Each drive wheel of a robot cleaner hangs on a swinging gear case, open on the wheel's side. This part closes it. Millimetres; z = 0 at the motor's face, gear axes at x 0, 15, 30 and 45.
- Case rim at z 17: a slot shape round x 0 to 45, radius 13.9 inside, 15.5 outside. Screws 2.2 at (7.5, ±14.2) and (37.5, ±14.2).
- Holds a bush, 8 across and 4 long, at x 0 from z 17. A 4 mm shaft passes out to a felt seal at z 23.
- Steadies two 2 mm gear pins: x 15, ending at z 19, and x 30, ending at z 17. Their gears end at z 16.4 and 12. The output gear, 24.7 across round x 0, ends at z 16.2.
- The arm swings 18° about x 45 in a saddle of 8.4 bore, z 21.5 to 24.
- The wheel, hollow to radius 24.5, starts at z 20 round x 0 and carries 8 N.
- Left and right arms need 100,000 a year; one shape should serve both.

Everything lies symmetrically about the line of gear axes, so one ABS moulding fits both arms and needs one mould.

The plate is 2 mm thick and stays 1 mm clear of the wheel. A 1 mm lip drops inside the case with 0.15 mm of play and makes a longer path for dust. The gear pins place the lid, as their 2.05 mm holes leave them only 0.05 mm.

The bush sits in an 11.2 mm nose that reaches z 23 inside the hollow wheel. Its seat is 0.03 mm tight, a strain of 0.03/8 = 0.4%, which ABS can hold for years. Both pins enter blind holes with 45° mouths, so the lid finds them during hand assembly. The boss at x 30 reaches down to z 12.2, just above its gear.

The pivot is an 8 mm trunnion moulded on, with an 11 mm shoulder that stops 0.3 mm short of the saddle. It is cored to 4.4 mm, so the trunnion's wall stays at 1.8 mm and doesn't sink. The shoulder is 3.3 mm thick round the core and can sink a little, which only widens its gap to the saddle.

CAD program (build123d, mm):

```python
"""Wheel case lid."""

import math
from build123d import *

WALL = 2
DRAFT = 0.6
CLEAR_S = 2.4
BOSS_S = 4.8
MODULE = 0.5
WHEEL_TEETH = 48
PINION_TEETH = 12
STAGE = MODULE * (WHEEL_TEETH + PINION_TEETH) / 2
FACE = 4
PINION_L = 4.6
PLANES = (3.4, 7.8, 12.2)  # of the three stages, from the motor's face
CASE_R, CASE_WALL, CASE_DEPTH = 15.5, 1.6, 17
BUSH_OD, BUSH_AT, BUSH_L, BUSH_PRESS = 8, (2.5, 17), 4, 0.03
NOSE_D = 11.2
NOSE_END = 23
SHAFT_D = 3.98
PIN_AT = (3, 1)
WHEEL_TRAIN = [(STAGE * k, 0) for k in range(4)]  # output, second gear, first gear, motor
SCREW_OFF = 14.2
WHEEL_CASE_SCREWS = [(x * STAGE, s * SCREW_OFF) for x in (0.5, 2.5) for s in (1, -1)]
TRUNNION_D = 8
TRUNNION_L = (21.2, 25)


def tan(degrees):
    return math.tan(math.radians(degrees))


def post(at, d, z0, z1, draft=DRAFT):
    """A round boss or hole, d across at z0 and narrowing toward z1."""
    foot, high = Plane((*at, z0), z_dir=(0, 0, z1 - z0)), abs(z1 - z0)
    return Solid.make_cone(d / 2, d / 2 - high * tan(draft), high, foot) if draft else Solid.make_cylinder(d / 2, high, foot)


def pin(at, d, z0, z1):
    return post(at, d, z0, z1, 0)


def boss(at, d, z0, z1):
    """A boss that is d across at its free end z1."""
    return post(at, d + 2 * abs(z1 - z0) * tan(DRAFT), z0, z1)


def bush_seat(mouth, floor):
    """A straight land that grips a bush lightly, under a drafted lead-in; a gear overhangs each bush and keeps it in."""
    land = floor + math.copysign(2.8, mouth - floor)
    return [pin((0, 0), BUSH_OD - BUSH_PRESS, floor, land), post((0, 0), BUSH_OD + 0.02, land, mouth, -DRAFT)]


def legs(train):
    """A train's straight runs."""
    return [(train[0], train[3])] if train[3][1] == 0 else [(train[0], train[2]), (train[2], train[3])]


def case_plan(runs, r):
    """The outline at r round the shafts of these runs."""
    with BuildSketch() as outline:
        for a, b in runs:
            SlotCenterPoint(((a[0] + b[0]) / 2, (a[1] + b[1]) / 2), b, 2 * r)
    return outline.sketch


def gear_lid(train, screws):
    """A plate with a lip that laps the case, the outer bush's nose and the pins' other ends."""
    top, ends = CASE_DEPTH + WALL, [z + FACE + PINION_L + 0.2 for z in (PLANES[1], PLANES[0])]
    with BuildPart() as lid:
        with BuildSketch(Plane.XY.offset(CASE_DEPTH)):
            add(case_plan(legs(train), CASE_R))
            with Locations(*screws):
                Circle(BOSS_S / 2 + 0.1)
        extrude(amount=WALL, dir=(0, 0, 1))
        with BuildSketch(Plane.XY.offset(CASE_DEPTH)):
            add(case_plan(legs(train), CASE_R - CASE_WALL - 0.15))
            add(case_plan(legs(train), CASE_R - CASE_WALL - 1.15), mode=Mode.SUBTRACT)
            with Locations(*screws):
                Circle(BOSS_S / 2 + 0.4, mode=Mode.SUBTRACT)
        extrude(amount=1, dir=(0, 0, -1))
        add([boss(train[0], NOSE_D, top, NOSE_END), pin(train[1], 4.6, ends[0], top + 1.2), boss(train[2], 4.6, CASE_DEPTH, ends[1])])
        add([post(at, 3, z, z + 0.5, 45) for at, z in zip(train[1:], ends)], mode=Mode.SUBTRACT)  # lead-ins for the pins
        add([*bush_seat(BUSH_AT[1], BUSH_AT[1] + BUSH_L), post(train[0], SHAFT_D + 0.6, NOSE_END, top),
             *[post(at, 2.05, z + 16.2, PLANES[1], -DRAFT) for at, z in zip(train[1:], PIN_AT)], *[pin(at, CLEAR_S, CASE_DEPTH, top) for at in screws]], mode=Mode.SUBTRACT)
    return lid.part


pivot, top = WHEEL_TRAIN[3], CASE_DEPTH + WALL
with BuildPart() as lid:
    add(gear_lid(WHEEL_TRAIN, WHEEL_CASE_SCREWS))
    add([post(pivot, TRUNNION_D + 3, top, TRUNNION_L[0]), post(pivot, TRUNNION_D, *TRUNNION_L)])
    add(post(pivot, 4.4, CASE_DEPTH, TRUNNION_L[1] - 1.6), mode=Mode.SUBTRACT)

result = lid.part
```
